- Seals a piston in a 16 mm bore against air from one side only: 0.15 to 0.8 MPa, proof 1.2 MPa.
- Piston: 15 mm across, with a groove 3.2 mm wide and 11 mm across its floor. The seal has to go on over the piston's nose.
- The bore is hard-anodised aluminium. A plastic belt completes it along the top, so there are two fine joints along its whole length.
- It slides at up to 1 m/s, greased, at 5 to 60 °C. At 0.15 MPa the whole cylinder has only 30 N to start moving.
- Two go in each cylinder, 20,000 a year.

Low friction at 0.15 MPa and tightness at 1.2 MPa call for a lip that the air itself presses out. An O-ring would need a constant squeeze, and would drag at every pressure.

The section is a U that opens towards the chamber. Free, the outer lip is 16.4 mm across and the inner one 10.6 mm, so each is pressed by 0.2 mm, on the bore and on the groove's floor. That is enough to start sealing, and lets the lip follow the joints beside the belt. The heel is at most 15.6 mm across and stays clear of the bore.

At 2.8 mm long it has 0.4 mm of play in the groove, so air can get between the lips. NBR suits grease and this temperature, and stretches by about 40% to pass the nose. The mould parts at the ends of the lips, away from both sealing edges.

CAD program (CadQuery, mm):

```python
"""Piston seal."""

import cadquery as cq

PISTON_SEAL = [(5.5, 0), (7.7, 0), (7.8, 1), (8.2, 2.5), (8.1, 2.8), (7.4, 2.8), (7, 1.4), (6.5, 1.4), (6.1, 2.8), (5.4, 2.8), (5.3, 2.5), (5.45, 1)]

result = (
    cq.Workplane("XZ")
    .polyline(PISTON_SEAL)
    .close()
    .revolve(360, (0, 0), (0, 1))
)
```
